A gripper head holds rows of bottles by their necks between inflated rubber tubes, 53 mm in diameter. The outermost tube on each side has bottles on its inner side only and would bulge away from them. Something must back it.

- Datum: the tube's axis, at the middle of the row.
- Row: 18 bottles, 1296 mm long, centred on the datum.
- Contact: the tube's outer side, 26.5 mm outward from its axis.
- Two 8 mm thick lugs hang from the head's frame, 410 mm to either side of the datum. Their lower edges are 15 mm above the axis and reach from 26.5 to 50 mm outward.
- Load: 20 N outward from each bottle, 360 N in all.
- The part rides on a hoisted head, so mass counts.
- Nothing may stand further out than 54 mm.

The load is spread along the whole row but there are only two supports, so this is a light beam bent sideways. Box tube, 20 mm wide, 30 mm high with a 2 mm wall, gives stiffness for little mass. It is S235, sawn square and welded under the lugs.

Its flat inner face touches the tube, and its 30 mm height is centred on the tube's axis, where the thrust acts. The outer face is 46.5 mm out, inside the limit.

The load is 0.28 N/mm. Between lugs 820 mm apart, and with the loaded ends overhanging, the middle moves about 0.5 mm. The bending stress stays below 0.28 × 820² / 8 / 1018 = 23 MPa.

The length is 1368 mm, 36 mm beyond the row at each end, so the last bottle's neck is backed as fully as the others. The ends stay open.

The part in FreeCAD (millimetres):

```python
"""Backing rail, drawn along z from one end, with x outward and y up. The brief's datum lies at x = -36.5, y = 0, z = 684."""

import FreeCAD as App
import Part
from FreeCAD import Vector


def box(w, h, wall):
    return {"w": w, "h": h, "wall": wall, "r": 2 * wall}


BOTTLE_D = 72
PER_ROW = 18
ROW_LENGTH = PER_ROW * BOTTLE_D
BACKING = box(20, 30, 2)


def rounded_bar(w, h, r, length):
    """A bar along z, centred on the axis, with its long edges rounded."""
    bar = Part.makeBox(w, h, length, Vector(-w / 2, -h / 2, 0))
    corners = [e for e in bar.Edges if abs(e.BoundBox.ZLength - length) < 0.01]
    return bar.makeFillet(r, corners)


section = BACKING
length = ROW_LENGTH + BOTTLE_D

outer = rounded_bar(section["w"], section["h"], section["r"], length)
inner = rounded_bar(section["w"] - 2 * section["wall"], section["h"] - 2 * section["wall"], section["r"] - section["wall"], length)

result = outer.cut(inner)
Part.show(result)
```
